Housing for the tilt shaft and motor of a rover's camera head. Datum: middle of the level tilt axis; 90 degrees is up, 180 forward.

- The ends are 45 mm from the middle. A seal lip 61 mm across runs on each.
- Right end: a 24 by 5 mm bearing, its inner face 38.5 mm out. In the end face, a 5 mm stop pin at radius 20 reaches in 3.3 mm and travels from 60 to 150 degrees. At 225 degrees a sensor needs two M2 threads, 20 mm out and 12 apart, and a 4 mm cable hole at radius 17.5.
- Left end: a flush plate, 59.46 by 6.5 mm, holds the other bearing. M2 countersunk screws enter it at 0 and -90 degrees, 3.5 mm from the end.
- A 16 mm motor lies inside, 20 mm off the axis.
- Below: a post with a 64 mm saddle, two M3 screws 28 mm apart, and a 16 mm cable way.
- Launch thrust 42 N; three a year.

The post's saddle fixes the outside at 64 mm. Inside, the motor reaches 28 mm from the axis, so a 58 mm bore clears it by 1 mm and leaves a wall of 3.

That wall is needed only at the post, where it gives each M3 screw six turns of thread. On both sides of the screws, from 18 to 37 mm out, I thin it to 1.5 mm.

The right end is closed by a wall 6.5 mm thick, turned in one with the tube. It holds the bearing and has room for the stop's slot, 4 mm deep, and the sensor's threads. The left end is open, so shaft and motor can go in, and has a 59.5 mm register for the plate. Its rim is still wide enough for the seal's lip.

I turn it from 6061. Bore, bearing seat and plate register are cut in one chucking, because the two bearings line up only if these do.

CAD program (OpenSCAD, mm):

```openscad
// Head tube. Z runs along the tilt axis to the left, X points back and Y up.

$fn = 96;
eps = 0.01;

CLEAR = [[2, 2.4], [2.5, 2.9], [3, 3.4], [4, 4.5]];
SUNK_HEAD = 2.24;  // times the thread, ISO 10642
SMALL_ID = 15;  // bearing 6802
SMALL_OD = 24;
SMALL_W = 5;
SMALL_LIP = 22;
READ_GAP = 0.5;
READER = [10, 17, 7];
READER_HOLES = [[7.5, -6], [7.5, 6]];
TILT_DOWN = 60;
TILT_UP = 30;
STOP_PIN = 5;
STOP_PLAY = 0.5;
POST_WAY = 16;
POST_SCREWS_X = [-14, 14];
HEAD_D = 64;
HEAD_BORE = 58;
HEAD_HALF = 45;
HEAD_WALL = 6.5;
HEAD_RELIEF = 61;  // the wall is thinned on both sides of the post's screws
HEAD_RELIEF_SPAN = [18, 37];
HEAD_INSIDE = HEAD_HALF - HEAD_WALL;
END_PLATE_D = 59.5;
END_SCREW_ANGLES = [0, -90];
TILT_RING = [SMALL_ID, 24];
TILT_STOP_R = 20;
TILT_READER_ANGLE = 225;
EDGE = 0.3;  // chamfer

function polar(r, angle) = r * [cos(angle), sin(angle)];

// Points of an arc, without its last one.
function arc(centre, r, start, end, n = 48) =
    [for (i = [0 : n - 1]) centre + polar(r, start + (end - start) * i / n)];

// A place on a round face about Z, looking outward.
module radial(angle, r, z) {
    rotate([0, 0, angle]) translate([r, 0, z]) rotate([180, -90, 0]) children();
}

// The plane at z, looking down.
module underside(z) {
    translate([0, 0, z]) rotate([180, 0, 0]) children();
}

// An arc slot in which a pin travels from the angle start to the angle end.
module stop_slot(r, pin, start, end) {
    spare = STOP_PLAY / r * 180 / PI;
    a = start + spare;
    b = end - spare;
    half = pin / 2 + STOP_PLAY;
    polygon(concat(
        arc([0, 0], r + half, a, b),
        arc(polar(r, b), half, b, b + 180),
        arc([0, 0], r - half, b, a),
        arc(polar(r, a), half, a + 180, a + 360)
    ));
}

module hole(d, depth) {
    translate([0, 0, -depth]) cylinder(d = d, h = depth + eps);
}

module countersunk(d, depth) {
    sunk = SUNK_HEAD * d / 2;
    hole(lookup(d, CLEAR), depth);
    translate([0, 0, -sunk]) cylinder(r1 = 0, r2 = sunk + eps, h = sunk + eps);
}

END_SCREW_Z = HEAD_HALF - HEAD_WALL / 2 - 0.25;

module head_tube_section() {
    seat = -HEAD_INSIDE - SMALL_W;
    near = HEAD_RELIEF_SPAN[0];
    far = HEAD_RELIEF_SPAN[1];
    ramp = (HEAD_RELIEF - HEAD_BORE) / 2;
    polygon([
        [HEAD_D / 2 - EDGE, -HEAD_HALF],
        [HEAD_D / 2, -HEAD_HALF + EDGE],
        [HEAD_D / 2, HEAD_HALF - EDGE],
        [HEAD_D / 2 - EDGE, HEAD_HALF],
        [END_PLATE_D / 2 + EDGE, HEAD_HALF],
        [END_PLATE_D / 2, HEAD_HALF - EDGE],
        [END_PLATE_D / 2, HEAD_INSIDE],
        [HEAD_BORE / 2, HEAD_INSIDE],
        for (span = [[far, near], [-near, -far]]) each [
            [HEAD_BORE / 2, span[0]],
            [HEAD_RELIEF / 2, span[0] - ramp],
            [HEAD_RELIEF / 2, span[1]],
            [HEAD_BORE / 2, span[1]]
        ],
        [HEAD_BORE / 2, -HEAD_INSIDE],
        [SMALL_OD / 2 + EDGE, -HEAD_INSIDE],
        [SMALL_OD / 2, -HEAD_INSIDE - EDGE],
        [SMALL_OD / 2, seat],
        [SMALL_LIP / 2 - 1, seat],
        [SMALL_LIP / 2 - 1, -HEAD_HALF]
    ]);
}

difference() {
    rotate_extrude($fn = 192) head_tube_section();

    translate([0, 0, -HEAD_HALF - eps])
        linear_extrude(4 + eps)
            stop_slot(TILT_STOP_R, STOP_PIN, 90 - TILT_UP, 90 + TILT_DOWN);

    // Where the encoder's read head is screwed on, beside its ring, and its lead
    rotate([0, 0, TILT_READER_ANGLE]) translate([TILT_RING[1] / 2 + READ_GAP, 0, 0]) {
        for (p = READER_HOLES)
            translate(p) underside(-HEAD_HALF) hole(2, HEAD_WALL + eps);
        translate([READER[0] / 2, 0, 0]) underside(-HEAD_HALF) hole(4, HEAD_WALL + eps);
    }

    radial(-90, HEAD_D / 2, 0) {
        hole(POST_WAY, HEAD_D / 4);
        for (x = POST_SCREWS_X)
            translate([x, 0, 0]) hole(3, HEAD_D / 4);
    }

    for (a = END_SCREW_ANGLES)
        radial(a, HEAD_D / 2, END_SCREW_Z) countersunk(2, 4);
}
```
